- Keeps a hydraulic cylinder's rod eye in the middle of its pin, one piece on each side of the eye.
- Datum: the middle of the joint. The eye reaches 32 mm to each side, and the lugs' inner faces are at 61 mm.
- The pin is 50 mm in diameter. The eye is 72 mm across.
- Side thrust: allow 5% of the rod's 156 kN, so 8 kN.
- The eye turns on the pin by about 60° over the full lift; the lugs swing with the inner arms and hold the pin.
- Leave about 1 mm of play over the whole joint.
- Two cylinders per vehicle; 160 pieces a year.

Each side has 29 mm between eye and lug. A ring 28.5 mm long fills it, and the two rings together leave the 1 mm of play.

The bore is 50.3 mm, so the ring slides over the pin by hand. The outside is 62 mm: 5 mm inside the eye's edge all round, with a wall of 5.85 mm. After the 0.5 mm edge breaks, the end face has 855 mm², and 8 kN presses on it with about 9 MPa.

The eye rubs on that face whenever the lift moves, so the ring is C45 rather than mild steel. It is turned, which makes both faces square to the bore, and blackened. It needs no fastening, because pin, eye and lug enclose it.

The model, in build123d:

```python
"""Rod spacer. Z runs outward along the pin from the face next to the eye; with the play shared evenly, that face is 32.25 from the middle of the joint."""

from build123d import *

RAM_PIN = 50
RAM_GAP = 122
ROD_EYE_W = 64


def spun(outline):
    """Revolves a half section, given as (radius, z), about Z."""
    with BuildSketch(Plane.XZ) as half:
        with BuildLine():
            Polyline(*outline, close=True)
        make_face()
    revolve(half.sketch, Axis.Z)


def ring_outline(outside, bore, length, edge):
    r, b = outside / 2, bore / 2
    return [(b + edge, 0), (r - edge, 0), (r, edge), (r, length - edge), (r - edge, length), (b + edge, length), (b, length - edge), (b, edge)]


SPACER_W = (RAM_GAP - ROD_EYE_W) / 2 - 0.5
SPACER_OUTLINE = ring_outline(62, RAM_PIN + 0.3, SPACER_W, 0.5)

with BuildPart() as spacer:
    spun(SPACER_OUTLINE)

result = spacer.part
```
